Five rack supports are held to an oven's side wall by a pair of uprights, of which this is one. The wall has pilot holes for 4.2 mm screws, one at the datum and one 263 mm above it; the supports are 6 mm wires that end square against the wall, on a line 10.5 mm to one side of the screws, at heights of 23, 77, 131, 185 and 239 mm. With both racks pulled out loaded, the upright carries 140 N downward. It works at up to 260 °C, must come out for cleaning, and 12,000 are needed a year.

I make the upright and its fixings from one wire. A 5 mm wire runs straight up beside the supports, touching each one for a resistance weld, and curls into a hook round the screw at each end. No tabs or extra pieces are needed.

Each hook turns away from the supports on a centreline radius of 5 mm. That leaves 5 mm between its legs, so a 4.2 mm screw passes and a 12 mm washer bears on both legs. The upper hook goes over its screw and hangs the load there; the lower one goes under, so the ladder can't lift. Each tail runs 9 mm past the screw's centre, to keep the washer level.

A bend as tight as the wire is thick wants soft metal, so this is mild steel S235. The 140 N hangs 5 mm to one side of the screw and bends the hook with 0.7 Nm. That would be 57 MPa in a straight wire; so tight a bend raises it about 1.6 times on the inside, and the direct pull adds 7, which makes about 100 MPa. S235 yields at 235 MPa cold and at roughly 160 at 260 °C, so the hook holds. Chrome goes on after welding.

The part in OpenSCAD (millimetres):

```openscad
/*
Ladder stile.

The datum, the lower screw's centre, is at Y 5, Z 312. Z points up, and the supports lie toward -Y.
*/

$fn = 96;

STILE_D = 5;
STILE_Z = [312, 575];
CROOK = 5;
END_L = 9;  // straight end beyond each crook
eps = 0.01;

// Upright rod at y, from z0 to z1
module rod(y, z0, z1) {
    translate([0, y, z0])
        cylinder(d = STILE_D, h = z1 - z0);
}

// Half-turn bend in the YZ plane, arching toward +Z
module crook() {
    rotate([90, 0, 90])
        rotate_extrude(angle = 180)
            translate([CROOK, 0])
                circle(d = STILE_D);
}

union() {
    rod(2 * CROOK, STILE_Z[0] - eps, STILE_Z[0] + END_L);

    translate([0, CROOK, STILE_Z[0]])
        mirror([0, 0, 1])
            crook();

    rod(0, STILE_Z[0] - eps, STILE_Z[1] + eps);

    translate([0, CROOK, STILE_Z[1]])
        crook();

    rod(2 * CROOK, STILE_Z[1] - END_L, STILE_Z[1] + eps);
}
```
